The folding upright of a camera head must stay where a hand leaves it when no camera is fitted. Friction in the hinge does this, and this part provides the rubbing faces.
- Each hinge side has an anodised aluminium tongue with one of these on either face, pressed together by a disc spring of 570 N, 25 mm outside and 12.2 mm inside. The spring's outer edge presses on a washer, its inner edge on an anodised aluminium disc keyed to the pivot boss.
- The washer under the spring lies in a 26.4 mm recess in the tongue.
- All sit on a pivot boss 11.92 mm across.
- A stop pin's nearest edge is 14.3 mm from the pivot axis.
- The gap between tongue and cheek is 0.5 mm.
- The upright weighs 1.5 kg, centred 150 mm from the pivot: 2.2 N m, so 1.1 N m a side.
- Movement is slow, by hand, and dry.
- 3,200 a year are needed.

Bare aluminium rubbing on aluminium would gall, so the washer is phosphor bronze, which runs dry against the anodised faces. It is a flat ring cut by laser from 0.5 mm sheet, the thickness of the gap, and needs no tool.

The bore is 12.3 mm, loose on the 11.92 mm boss. The outside is 26 mm: the spring's 25 mm edge rests fully on it, 1.3 mm remains to the stop pin, and 0.2 mm all round in the tongue's recess.

The mean radius is about 9.6 mm. With friction taken as 0.2, the washer against the cheek holds 0.2 x 570 x 0.0096 = 1.1 N m. On the tongue's other face the spring slips before the washer does, where its inner edge bears on the disc at a radius of 6.1 mm: 0.2 x 570 x 0.0061 = 0.7 N m. Together the hinge holds 1.8 N m a side, 1.6 times what the upright asks. That margin covers a friction value that will vary, down to about 0.12. The mean pressure is 570 N over 412 mm², or 1.4 MPa, which is light for bronze.

The part in CadQuery (millimetres):

```python
"""Friction washer."""

import cadquery as cq

PIVOT_D = 12
WASHER_D = 26
WASHER_T = 0.5

inside = PIVOT_D + 0.3
outside = WASHER_D
height = WASHER_T

result = cq.Workplane("XY").circle(outside / 2).circle(inside / 2).extrude(height)
```
